Two a year: a carrier for the control board inside a hanging exhibit.

The board is 220 × 150 mm. From its centre, its 3.2 mm screw holes lie at X −105, 0 and 105 with Y ±70, and four more back up the fuses at (−105, 10), (−68, −10), (−16, 10) and (50, 10). It needs 8 mm of air beneath it. Eleven bundles of cable leave over its two long edges, and each must be tied down at Y ±100 on a 15 mm square adhesive base.

The carrier rests on a 30 mm wide aluminium beam that runs along X under the board's centre, with pilot holes for 4.2 mm tapping screws at X ±60. There is room for 350 mm along X. The load is the board, and the push of a thumb on a fuse. It is reached from above through a hatch.

A flat plate is enough. I laser cut it from 2 mm 5052-H32, 234 × 220 mm with 6 mm corners. That leaves 7 mm beyond the board's ends, and 35 mm beyond each long edge. The 15 mm tie bases at Y ±100 then sit wholly on the plate, clear of the board.

Ten holes of 4.2 mm match the board's. They take self-clinching M3 standoffs that give the 8 mm of air, so nobody has to hold a nut under the tray. A clinch needs a true hole, so these are drilled and reamed after the laser. The four behind the fuses carry the thumb's push straight into the plate.

Two 4.5 mm holes at X ±60 fix the tray to the beam. These screws go in before the board, which covers them.

The part in build123d (millimetres):

```python
"""Tray."""

from build123d import *

DECK_T = 2
CLEAR = {3: 3.4, 4: 4.5, 5: 5.5, 6: 6.6, 8: 9, 10: 11}
BOARD_L = 220
BOARD_HOLES = (210, 140)
STANDOFF_D = 4.2
TRAY_SCREWS = 60
TIE_Y = 100
FUSE_POSTS = [(-105, 10), (-68, -10), (-16, 10), (50, 10)]  # back the board where fuses are pushed in


def holes(points, d, mode=Mode.SUBTRACT):
    with Locations(*points):
        Circle(d / 2, mode=mode)


BOARD_SCREWS = [(a * BOARD_HOLES[0] / 2, b * BOARD_HOLES[1] / 2) for a in (-1, 0, 1) for b in (-1, 1)] + FUSE_POSTS

with BuildPart() as tray:
    with BuildSketch():
        RectangleRounded(BOARD_L + 14, 2 * TIE_Y + 20, 6)
        holes(BOARD_SCREWS, STANDOFF_D)
        holes([(k * TRAY_SCREWS, 0) for k in (-1, 1)], CLEAR[4])
    extrude(amount=DECK_T)

result = tray.part
```
